Needed: the hub of a truck's driven wheel, 125 mm in diameter and 50 mm wide over a polyurethane tread that is cast onto it. It turns on two bearings of 70 x 90 x 10 mm. Measured from the wheel's middle plane, positive outward, they lie from -24 to -14 mm and from 3 to 13 mm, and their inner rings are held apart on the axle. A drive cap of 113 mm closes the outer face. It has a pilot of just under 90 mm, 2 mm long, and six M5 countersunk screws on a 100 mm circle. The wheel carries 2.3 kN and passes up to 70 N·m from cap to tread. The tread must not creep sideways when the truck turns on the spot. Quantity: 600 a year.

Bearings of 90 mm inside a 125 mm wheel leave 17.5 mm for hub and tread together. I give the hub 10 mm, an outside diameter of 110 mm, because an M5 thread on the 100 mm circle then keeps 2.5 mm of steel on each side. The tread gets 7.5 mm.

The hub is a plain ring, so it is turned from heavy C45 tube. A rib of 84 mm bore, 17 mm wide, separates the bearings, and each seat is bored from its own end. The outer seat runs on to the face, so the same bore also centres the drive cap.

At 70 N·m each screw has to pass only 233 N, which friction under the cap can carry. A groove 6 mm wide and 1.5 mm deep round the middle of the rim fills with polyurethane and keys the tread sideways. Phosphating prepares the surface for the primer.

The model, in build123d:

```python
"""Wheel hub."""

import math
from build123d import *

PITCH = {3: 0.5, 4: 0.7, 5: 0.8, 6: 1, 8: 1.25, 10: 1.5}
DOWN = (Align.CENTER, Align.CENTER, Align.MAX)
WHEEL_W = 50
WHEEL_Y = 230
HUB_D, HUB_PCD, HUB_SHOULDER, HUB_THREAD = 110, 100, 84, 11.5
KEYING_W = 6
KEYING_DEPTH = 1.5
WHEEL_BEARING = (70, 90, 10)
BEARING_PITCH = 27
BEARING_Y = 206


def bore(d, depth):
    """A flat-bottomed hole down from the current locations."""
    Cylinder(d / 2, depth, align=DOWN, mode=Mode.SUBTRACT)


def tapped(m, depth):
    """A blind thread, drilled three pitches deeper."""
    bore(m, depth)
    bore(core(m), depth + 3 * PITCH[m])


def core(m):
    return round(m - PITCH[m] + 0.001, 1)


def turned(*points):
    """A piece revolved about Z from (diameter, z) corners."""
    with BuildPart() as piece:
        with BuildSketch(Plane.XZ):
            Polygon(*[(d / 2, z) for d, z in points], align=None)
        revolve(axis=Axis.Z)
    return piece.part


def ring_of(pcd, count, start=0):
    return [(pcd / 2 * math.cos(math.radians(start + 360 * k / count)), pcd / 2 * math.sin(math.radians(start + 360 * k / count))) for k in range(count)]


HUB_HOLES = ring_of(HUB_PCD, 6)


def hub(outer, width, seat, shoulder, inner_end, outer_end):
    """A wheel hub about its middle plane, with a bearing seat from each side."""
    h, key, root = width / 2, KEYING_W / 2, outer - 2 * KEYING_DEPTH
    return turned((seat + 1, -h), (outer, -h), (outer, -key), (root, -key), (root, key), (outer, key), (outer, h),
                  (seat + 1, h), (seat, h - 0.5), (seat, outer_end), (shoulder, outer_end), (shoulder, inner_end), (seat, inner_end), (seat, 0.5 - h))


HUB_RIB = (BEARING_Y + WHEEL_BEARING[2] - WHEEL_Y, BEARING_Y + BEARING_PITCH - WHEEL_Y)

with BuildPart() as wheel:
    add(hub(HUB_D, WHEEL_W, WHEEL_BEARING[1] - 0.02, HUB_SHOULDER, *HUB_RIB))
    with Locations(*[(x, y, WHEEL_W / 2) for x, y in HUB_HOLES]):
        tapped(5, HUB_THREAD)

result = wheel.part
```
